- Holds one bearing of a helicopter's upright rotor shaft between two 1.5 mm frame plates, and ties the plates together.
- Datum: the shaft's axis, midway between the plates.
- Plates: inner faces 14 mm to each side. Each has two 3.4 mm holes for M3 screws, 12 mm fore and aft of the axis, at one level.
- Bearing: 6800, 10 x 19 x 5 mm. The shaft and the bearing's inner ring must turn free.
- Load: 290 N along the shaft, always pushing the bearing the same way into its housing, and about 160 N sideways from the gears.
- Room: 17 mm ahead of the axis, 12 mm in height.
- 900 a year. Used outdoors, in oil mist.

The bearing is pushed one way only, so one shoulder can take the thrust, and the same block can be turned over wherever the push reverses. It is milled from 6061 plate and faced off from behind. The seat and the bore under it are cut from one side, and the threads are tapped in a jig.

The block is 32 x 28 x 8 mm. Its 28 mm width sets the distance between the plates. The seat is 5 mm deep and 0.012 mm under the bearing's outside, for a press fit. Below it a 3 mm lip with a 16 mm bore backs the outer ring and clears the inner one. The thrust shears that lip with 290/(π × 19 × 3) = 1.6 MPa.

Four M3 threads, 9 mm deep, carry the thrust and the gears' push together, √(290² + 160²) = 331 N, or 83 N each. At 12 mm from the axis they pass the seat with 1.8 mm of metal between.

The part in OpenSCAD (millimetres):

```openscad
// Main block.

$fn = 96;
eps = 0.01;

pitch = 0.5;  // M3
lead_in = 0.3;
outside = 19;  // bearing 6800
width = 5;
seat_d = outside - 0.012;  // N7
upper_in = 14;
length = 32;
height = 8;
screws = 12;
corner_r = 1;


// Bores start at the origin and run along +z.
module hole(d, depth) {
    translate([0, 0, -eps])
        cylinder(d = d, h = depth + eps);
}

// A bore with a lead-in.
module seat(d, depth) {
    hole(d, depth);
    translate([0, 0, -eps])
        cylinder(r1 = d / 2 + lead_in + eps, r2 = d / 2, h = lead_in + eps);
}

// A blind thread, with the core hole running on.
module tapped(d, depth) {
    hole(d, depth);
    hole(d - pitch, depth + 3 * pitch);
}


// Between the upper frames; the lip under its seat backs the outer ring
difference() {
    linear_extrude(height)
        offset(r = corner_r)
            square([length - 2 * corner_r, 2 * upper_in - 2 * corner_r], center = true);

    hole(outside - 3, height);
    translate([0, 0, height])
        rotate([180, 0, 0])
            seat(seat_d, width);

    for (x = [-screws, screws], s = [-1, 1])
        translate([x, s * upper_in, height / 2])
            rotate([s * 90, 0, 0])
                tapped(3, 9);
}
```
